An energy chain brings cables to a carriage that rises and falls 610 mm inside a robot's column, and this bracket holds the chain's moving end. The carriage offers two M3 threads in its side face, 14 mm apart vertically and 9.5 mm behind its front face. The chain's end has two 3.4 mm holes, 7 mm apart vertically. It must sit with its back 21 mm in front of the carriage's front face and its centre 14 mm out from the side face, level with the middle of those threads, so that the chain keeps its 28 mm bend radius. Chain and cables pull with up to 10 N. The place is dry and enclosed; 150 are needed a year.

The two mounting faces are at right angles, so an angle bent once from sheet connects them. I laser-cut it from 5052-H32, which takes an inner radius of about one thickness without cracking, and anodise it.

One leg lies on the carriage's side and runs forward past its front; the other turns outward and carries the chain. The bracket is 26 mm high, which leaves 6 mm from the carriage screws' centres to its edges.

The sheet is 3.04 mm thick, so the chain's M3 screws thread directly into it with six pitches and nobody has to hold nuts inside the column. The load hardly matters: 10 N acting about 38 mm from the carriage screws gives 380 N mm, or 27 N between two screws 14 mm apart.

The part in FreeCAD (millimetres):

```python
"""Chain bracket. Carries the moving end of the lift's energy chain

The origin lies in the plane of the carriage's front face, at its foot, 28 mm inside the side face that takes
the bracket and 119 mm below the middle of the two threads; x points forward, y out of that side face and z up.
"""

import FreeCAD as App
import Part
from FreeCAD import Vector

X, Y, Z = Vector(1, 0, 0), Vector(0, 1, 0), Vector(0, 0, 1)
SIDES = (-1, 1)

THICK = 3.04
THICK_BEND_R = 3.1
CLEAR = {2: 2.4, 2.5: 2.9, 3: 3.4, 4: 4.5, 5: 5.5, 6: 6.6, 8: 9}
LIFT_CHAIN = (22.5, 15, 28)
CHAIN_SCREWS = [s * 3.5 for s in SIDES]
SLOT_W = 60
CARRIAGE_T = 19
BLOCK_H = 16
SPINE_X = -CARRIAGE_T - BLOCK_H
LOOM_Y = 42
BRACKET_Z = 119
BRACKET_X = SPINE_X + 2 * LIFT_CHAIN[2]
BRACKET_SCREWS = [Vector(-CARRIAGE_T / 2, SLOT_W / 2 - 2, BRACKET_Z + s * 7) for s in SIDES]
CARRIAGE_CHAIN = Vector(BRACKET_X, LOOM_Y, BRACKET_Z)


def drill(shape, places, way, d):
    """Holes through the sheet at the places, along way."""
    return shape.cut([Part.makeCylinder(d / 2, 4 * THICK, p - way * (2 * THICK), way) for p in places])


def bent(start, corner, end, t, r):
    """The section of a sheet with one square bend, whose middle line runs through the points."""
    u, v = (start - corner).normalize(), (end - corner).normalize()
    middle_r = r + t / 2
    centre = corner + (u + v) * middle_r
    diagonal = (u + v).normalize()

    def face_points(radius):
        shift = middle_r - radius
        return [start + v * shift, centre - v * radius, centre - diagonal * radius,
                centre - u * radius, end + u * shift]

    a, b = face_points(r + t), face_points(r)
    return Part.Face(Part.Wire([
        Part.makeLine(a[0], a[1]),
        Part.Arc(a[1], a[2], a[3]).toShape(),
        Part.makeLine(a[3], a[4]),
        Part.makeLine(a[4], b[4]),
        Part.makeLine(b[4], b[3]),
        Part.Arc(b[3], b[2], b[1]).toShape(),
        Part.makeLine(b[1], b[0]),
        Part.makeLine(b[0], a[0]),
    ]))


side, front = BRACKET_SCREWS[0].y + THICK / 2, BRACKET_X - THICK / 2
low = BRACKET_Z - 13
section = bent(Vector(3 - CARRIAGE_T, side, low), Vector(front, side, low), Vector(front, LOOM_Y + 11, low),
               THICK, THICK_BEND_R)
bracket = section.extrude(Z * 26)
bracket = drill(bracket, BRACKET_SCREWS, Y, CLEAR[3])
bracket = drill(bracket, [CARRIAGE_CHAIN + Z * s for s in CHAIN_SCREWS], X, 3)

result = bracket
Part.show(result)
```
